- Inside a toy quadcopter that also drives on water, this part guides the plug-in battery, keeps loose leads out of its way and keeps drips off the circuit board.
- Datum, mm: underside of the craft's foam hull z = 0, bow −y, left +x.
- Battery box: 11.4 × 45.2 at z = 54, corner radius 1.6, narrowing downward by 0.55° a side; centred on (0, 0.4), foot at z = 26.9.
- Supports: two posts, tops at z = 25.9, at (0, −20.8) and (0, 22.4), with holes 1.7 across and 3 deep.
- Cover above: underside at z = 48.2.
- Supply connector: housing 3 × 6.4 (long side along y) × 3.4 high, at (−9.3, −3.6), top at z = 48.1. Its two 1.3 mm leads are already soldered to the board.
- Board beneath: y −18 to 20. Motor connectors stand on it from |x| = 7.5 outward.
- 100,000 a year.

Water comes in with the battery, so the part is a closed tub. Its only floor holes, four of 1.4 mm, lie at y = −20.6 and 21.5, beyond both ends of the board.

I mould it in polypropylene with 0.8 mm walls, which keep it within about 6.5 mm of the centre line beside the motor connectors. The inside follows the battery box's own 0.55° taper with 0.2 mm of play a side, so the fit is loose at first and closes only as the box goes home.

Two 1.6 mm pegs drop into the posts. The rim stops 0.05 mm under the cover, which holds the tub down without screws.

The supply connector sits in a side pocket with 0.1 mm of play all round, so it can shift to meet its mate. Its leads leave from its underside, and water that comes in round its pins runs down them. A plain slot for the leads would cut through the pocket's floor at y = −5.8 to −1.4, right above the board, and let that water onto it.

So the connector rests on a ledge at each end, and between the ledges a closed well hangs under it, with its floor at z = 39.4. The leads dip into the well and leave sideways over a sill at z = 40.5. Bent to a radius of 1.75 mm, they lie about 0.8 mm lower in the well than on the sill, so most of the water should leave them there. A notch 1.1 mm wide at its foot, too narrow for a lead to slip into, drains the well into the tub. It starts at z = 39.2, 1.3 mm below the sill, and the water leaves by the tub's own floor holes.

The well doesn't surely stop every drip. Up to the sill it holds at most 24 mm³, about half a drop, and with the battery in, the notch empties only into the 0.2 mm gap round the box. Water can also cling to the leads over so low a rise, and then run down to the board. So I'm asking the board's designer for a conformal coating too, 0.03 to 0.13 mm of acrylic, put on after the leads are soldered and over all solder joints, with only the connectors' contacts and the sensors' openings masked.

Well, sill and notch are all open from above, so the soldered leads can be laid in and the mould needs no slide. The well's outer wall ends at x = −13, about 0.9 mm short of the saddle's latch when that is pinched in to let go. The leads cross the sill 0.6 mm below the latch's tip, which lies at z = 42.4. The battery box keeps its 0.2 mm of play. This way round takes about 28 mm of lead from board to connector, so I'm asking the board's designer for leads 30 mm long.

The model, in CadQuery:

```python
"""Battery bay."""

import math
import cadquery as cq

SIDES = (1, -1)
WALL, DRAFT = 1, 1
PANEL_FOOT = 49.2
DRAIN_D = 1.4
PACK_Y = 0.4
PACK_L = 45.2
PACK_W = 11.4
PACK_R = 1.6
PACK_DRAFT = 0.55
PACK_PLAY = 0.2
FLANGE_Z = 54
CONNECTOR_AT = (-9.3, -3.6)
CONNECTOR = (3, 6.4)
PIN_HOUSING_H = 3.4
BAY_TOP, BAY_WALL, BAY_FOOT = PANEL_FOOT - WALL - 0.05, 0.8, 25.9  # the tub that guides the pack
BAY_PEGS, BAY_PEG_D, BAY_PEG_L, BAY_DRAINS = ((0, -20.8), (0, 22.4)), 1.6, 2.5, [(side * 3.2, y) for side in SIDES for y in (-20.6, 21.5)]
PIN_Z, PIN_PLAY = BAY_TOP - PIN_HOUSING_H - 0.05, 0.1  # the bay's pins float between their seat and the canopy
WELL_Z, SILL_Z = PIN_Z - 5.3, PIN_Z - 4.2  # the pins' leads dip into a well, shed their water there and leave over a sill


def drafted(x0, x1, y0, y1, start, end, by=0.0, draft=DRAFT):
    """An upright prism that narrows from z = start to z = end by its draft."""
    lean = abs(end - start) * math.tan(math.radians(draft))
    w, l = x1 - x0 + 2 * by, y1 - y0 + 2 * by
    return (
        cq.Workplane("XY", origin=((x0 + x1) / 2, (y0 + y1) / 2, start))
        .rect(w, l)
        .workplane(offset=end - start)
        .rect(w - 2 * lean, l - 2 * lean)
        .loft(ruled=True)
    )


def peg(x, y, d, root, tip):
    """A pin that points down, with a lead-in at its tip."""
    return (
        cq.Workplane("XZ", origin=(x, y, 0))
        .polyline([(0, root), (d / 2, root), (d / 2, tip + 0.5), (d / 2 - 0.3, tip), (0, tip)])
        .close()
        .revolve(360, (0, 0, 0), (0, 1, 0))
    )


def connector_room(start, end, by):
    """Round a connector's housing, widening from z = start to z = end."""
    (x, y), (w, l) = CONNECTOR_AT, CONNECTOR
    return drafted(x - w / 2, x + w / 2, y - l / 2, y + l / 2, start, end, by, -0.6)


def bay_form(wall):
    """The battery case's drafted outline, with its play and a wall round it."""
    more = PACK_PLAY + wall - (FLANGE_Z - BAY_TOP) * math.tan(math.radians(PACK_DRAFT))
    outline = cq.Sketch().rect(PACK_W + 2 * more, PACK_L + 2 * more).vertices().fillet(PACK_R + more)
    return (
        cq.Workplane("XY", origin=(0, PACK_Y, BAY_TOP))
        .placeSketch(outline)
        .extrude(BAY_FOOT + BAY_WALL - wall - BAY_TOP, taper=PACK_DRAFT)
    )


def pin_seat():
    """The pocket of the bay's pins, the well under it, the slot over the sill that their leads are laid through, and the notch that drains the well into the tub."""
    x, y = CONNECTOR_AT
    return [connector_room(PIN_Z, BAY_TOP, PIN_PLAY),
            drafted(x - 2.75, x + 2.5, y - 2.1, y + 2.1, WELL_Z, BAY_TOP, draft=-DRAFT),
            drafted(x - 5, x - 2, y - 2.2, y + 2.2, SILL_Z, BAY_TOP, draft=-DRAFT),
            drafted(x, 0, y - 0.55, y + 0.55, WELL_Z - 0.2, BAY_TOP, draft=-DRAFT)]


def make_battery_bay():
    """A tub that guides the pack, parts it from the leads and sheds drips past both ends of the board; the canopy holds it down on two posts."""
    (x, y), (w, l) = CONNECTOR_AT, CONNECTOR
    bay = (
        bay_form(BAY_WALL)
        .union(drafted(x - w / 2, -PACK_W / 2, y - l / 2, y + l / 2, BAY_TOP, PIN_Z - BAY_WALL, BAY_WALL + 0.25))
        .union(drafted(x - 2.75, -PACK_W / 2, y - 2.1, y + 2.1, BAY_TOP, WELL_Z - BAY_WALL, BAY_WALL + 0.15))  # round the leads' well
    )
    for room in [bay_form(0), *pin_seat()]:
        bay = bay.cut(room)
    for spot in BAY_PEGS:
        bay = bay.union(peg(*spot, BAY_PEG_D, BAY_FOOT, BAY_FOOT - BAY_PEG_L))
    drains = (
        cq.Workplane("XY", origin=(0, 0, BAY_FOOT))
        .pushPoints(BAY_DRAINS)
        .circle(DRAIN_D / 2)
        .extrude(BAY_WALL)
    )
    return bay.cut(drains)


result = make_battery_bay()
```
